The robot's turret has an inspection window into its oil-filled gear room, and it needs a lid. The window is upright, 269 mm wide and 53 mm high with 15 mm corners. It sits in the middle of a milled pad of 336 × 121 mm, which will be drilled and tapped to suit the lid.

Oil stands to about 60 mm above the window's lower edge, so over its whole height, and splashes while the gears turn, so a weep anywhere round the edge will show. A flat rubber gasket lies between pad and lid. It is 1.5 mm thick when free and has to stay squeezed to 1.2 mm all the way round. Fitters take the lid off to look at the teeth. Outside it is splashed with water. 200 a year.

The oil's pressure is trifling. What matters is that the lid stays flat between its screws, because the gasket has only 0.3 mm of squeeze to lose.

I take a gasket pressure of about 1 MPa over a 29 mm wide border, or 29 N per mm of length. Between screws 51 mm apart, a 2 mm sheet would bow by about 0.13 mm, nearly half the squeeze. A 6 mm plate bows by less than 0.01 mm. So it is 6 mm S235, laser-cut, with its edges broken on the mill and powder-coated.

The plate measures 330 × 115 mm, which leaves 3 mm of pad showing all round. Sixteen M6 screws hold it: seven along each long side at 51 mm, and one midway up each end at 45.5. Their holes lie 12 mm in from the edge, outside the window, so the gasket seals between oil and screws.

CAD program (CadQuery, mm):

```python
"""Gear cover."""

import cadquery as cq

CLEAR = {3: 3.4, 4: 4.5, 5: 5.5, 6: 6.6, 8: 9, 10: 11, 12: 13.5, 16: 17.5, 20: 22}
GEAR_COVER = (330, 115, 6)
GEAR_COVER_PITCH = (51, 45.5)  # oil stands behind the cover, so its screws are close enough to keep the gasket squeezed between them


def cover(size, screws):
    """A flat cover with rounded corners and holes for M6."""
    return (
        cq.Workplane("XY")
        .box(*size, centered=(True, True, False))
        .edges("|Z")
        .fillet(8)
        .faces(">Z")
        .workplane(origin=(0, 0, size[2]))
        .pushPoints(screws)
        .hole(CLEAR[6])
    )


GEAR_COVER_SCREWS = [(i * GEAR_COVER_PITCH[0], j * GEAR_COVER_PITCH[1]) for j in (-1, 0, 1) for i in (range(-3, 4) if j else (3, -3))]

result = cover(GEAR_COVER, GEAR_COVER_SCREWS)
```
